- Job: the main beam behind the wearer's pelvis in a walking exoskeleton. It carries both legs and the back frame, and limits how far each leg tilts sideways.
- Datum: machine centreline and hip axis height; x sideways, z up.
- Leg arms: each is 36 mm wide, spans z = 12 to 72, and passes fore and aft through the beam. It rolls about x = ±225, z = 50 and must stop at 12 degrees leg-inward and 15 degrees leg-outward.
- Hand grips: 25 mm round bars through x = ±219, z = 97, held against turning and sliding.
- Uprights on the rear face: M8 screws at (±172, 38) and (±164.1, 99.5).
- Back plate on the front face: M6 at (±70, 35) and (±70, 100). Harness: M5 at (±161.5, 70).
- A stop button housing stands on top over the left grip, on two M4 screws 44 mm apart.
- Load: 265 Nm from one arm against its inward stop, when the wearer stands on one leg and leans 600 N on the grips.
- Indoors; 2 a year.

The stops are the hard part, so I cut them into the beam itself. Each end hooks over its arm. At 12 degrees inward the arm bears on the lower flank and on the hook together, about 50 mm apart, so 265 Nm becomes 5.3 kN at each and the grip is spared that moment.

The hook is about 12 mm thick at its root and 25 mm deep. With the load up to 14 mm below the root, 5,300 × 14 / 641 gives 116 N/mm², against about 276 at yield for 6061-T6. The pocket's roof at z = 77.5 clears the tilted arm by 1.6 mm and leaves 7 mm under the grip's bore.

The beam is 520 × 105 × 25 mm, milled from plate with half the outline from each side. A 6 mm pin hole from each end crosses the grip and locks it, and an M8 set screw from above takes up its play. The face threads go right through. The pin holes and the threads in the top edge are drilled in a jig.

The part in build123d (millimetres):

```python
"""Cross bar, seen from behind: x to the wearer's right, y up from the hip axis (the brief's z), z rearward from the middle of the plate."""

import math
from build123d import *

ROLL_X, ROLL_UP = 225, 50  # hip roll axis, from the middle and above the hip axis
RANGES = {"hip roll": (-12, 15), "hip": (-20, 95), "knee": (0, 95), "ankle": (-15, 20), "ankle roll": (-12, 12)}
PITCH = {3: 0.5, 4: 0.7, 5: 0.8, 6: 1.0, 8: 1.25, 10: 1.5}
TAP_DRILL = {3: 2.5, 4: 3.3, 5: 4.2, 6: 5.0, 8: 6.8, 10: 8.5}
DRILL_POINT = 0.3  # height of a 118 degree point, times the diameter
LEAD_IN = 0.4  # chamfer on bores and shaft ends
PRESS = 0.025  # seats of dowels are reamed this much under size
ARM_T = 36
ARM_TOP = 72
GRIP_D = 25
GRIP_X = 219
GRIP_UP = 97
GRIP_PIN, GRIP_PIN_DEPTH = (6, 60), 63  # through the cross bar and the grip
GRIP_SEAT_D = GRIP_D + 0.05
FRAME_T = 25
CROSS_BOTTOM, CROSS_TOP, CROSS_END, CROSS_HOOK = 15, 120, 260, 52
TOP_BAR_Z = 445
UPRIGHT_FOOT = (172, 38)
UPRIGHT_HEAD = (120, TOP_BAR_Z)
UPRIGHT_BOLT = 62
BACK_BOLTS = [(x, z) for x in (-70, 70) for z in (35, 100, TOP_BAR_Z)]
POD_SCREWS = (-22, 22)
POD_THREAD_L = 13
SHOULDER_OUT = 174
HARNESS_W = 25
HARNESS_Z = 70


def polar(radius, degrees):
    return Vector(radius * math.cos(math.radians(degrees)), radius * math.sin(math.radians(degrees)))


def half_section(profile):
    """The face in XZ inside (r, z) points; a third value is the radius of an arc that ends there."""
    with BuildSketch(Plane.XZ) as section:
        with BuildLine():
            for a, b in zip(profile, profile[1:] + profile[:1]):
                RadiusArc(a[:2], b[:2], -b[2]) if len(b) > 2 else Line(a[:2], b[:2])
        make_face()
    return section.sketch


def blind_hole(d, depth):
    """The room of a drilled hole down -z, with its point."""
    return Solid.revolve(half_section([(0, 0), (0, -depth - DRILL_POINT * d), (d / 2, -depth), (d / 2, 0)]).face(), 360, Axis.Z)


def tapped_hole(d, depth):
    """The room of a blind tapped hole down -z, drilled three pitches deeper."""
    return blind_hole(TAP_DRILL[d], depth + 3 * PITCH[d]) + Solid.make_cylinder(d / 2, depth, Plane.XY.offset(-depth))


def seat(d, length):
    """The room of a bore through a plate that is centred on z = 0, with a lead-in at both ends."""
    r, z = d / 2, length / 2
    profile = [(0, -z), (r + LEAD_IN, -z), (r, LEAD_IN - z), (r, z - LEAD_IN), (r + LEAD_IN, z), (0, z)]
    return Solid.revolve(half_section(profile).face(), 360, Axis.Z)


def across(at, way):
    """A place at a point, with its z along a direction."""
    return Plane(at, z_dir=way).location


ROLL_AXIS = Vector(ROLL_X, ROLL_UP)
UPRIGHT_RUN = Vector(UPRIGHT_HEAD) - Vector(UPRIGHT_FOOT)
UPRIGHT_HOLES = (0, UPRIGHT_BOLT, UPRIGHT_RUN.length)
UPRIGHT_POINTS = [Vector(UPRIGHT_FOOT) + UPRIGHT_RUN.normalized() * along for along in UPRIGHT_HOLES]


def cross_bar_outline():
    """Each end hooks over a hip arm, and its flanks are the stops of the hip roll.

    On one leg the arm bears on the lower flank and on the hook at once, so that the grip takes none of that moment.
    """
    adduction, abduction = RANGES["hip roll"]
    face, roof = ARM_T / 2, ARM_TOP + 5.5

    def flank(angle, z, way=-1):
        rise = z - ROLL_UP
        return ROLL_X + way * face / math.cos(math.radians(angle)) - rise * math.tan(math.radians(angle)), z

    apex = ROLL_AXIS - polar(face / math.cos(math.radians(abduction - adduction) / 2), (abduction + adduction) / 2)
    half = [flank(adduction, CROSS_BOTTOM), (apex.X, apex.Y), flank(abduction, roof)]
    half += [flank(adduction, roof, 1), flank(adduction, CROSS_HOOK, 1), (CROSS_END, CROSS_HOOK), (CROSS_END, CROSS_TOP)]
    with BuildSketch() as plate:
        Polygon(*half, *[(-x, z) for x, z in reversed(half)], align=None)
        fillet(plate.vertices().filter_by(lambda v: math.isclose(v.Y, roof) or math.isclose(v.Y, apex.Y)), 6.5)
        fillet(plate.vertices().filter_by(lambda v: math.isclose(v.Y, CROSS_HOOK)), 4)
        fillet(plate.vertices().group_by(Axis.Y)[-1], 6)
    return plate.sketch


CROSS_BAR_THREADS = {
    8: [(side * p.X, p.Y) for side in (-1, 1) for p in UPRIGHT_POINTS[:2]],
    6: [at for at in BACK_BOLTS if at[1] < CROSS_TOP],
    5: [(side * (SHOULDER_OUT - HARNESS_W / 2), HARNESS_Z) for side in (-1, 1)],
}
POD_THREADS = [(x - GRIP_X, CROSS_TOP, 0) for x in POD_SCREWS]

with BuildPart() as bar:
    extrude(cross_bar_outline(), FRAME_T / 2, both=True)
    with Locations((-GRIP_X, GRIP_UP), (GRIP_X, GRIP_UP)):
        add(seat(GRIP_SEAT_D, FRAME_T), mode=Mode.SUBTRACT)
    for d, points in CROSS_BAR_THREADS.items():
        with Locations(*points):
            Hole(d / 2)
    for side in (-1, 1):
        with Locations(across((side * CROSS_END, GRIP_UP, 0), (side, 0, 0))):
            add(blind_hole(GRIP_PIN[0] - PRESS, GRIP_PIN_DEPTH + 1), mode=Mode.SUBTRACT)
        with Locations(across((side * GRIP_X, CROSS_TOP, 0), (0, 1, 0))):
            Hole(8 / 2, CROSS_TOP - GRIP_UP)  # a set screw takes up the grip's play
    with Locations(*[across(at, (0, 1, 0)) for at in POD_THREADS]):
        add(tapped_hole(4, POD_THREAD_L), mode=Mode.SUBTRACT)

result = bar.part
```
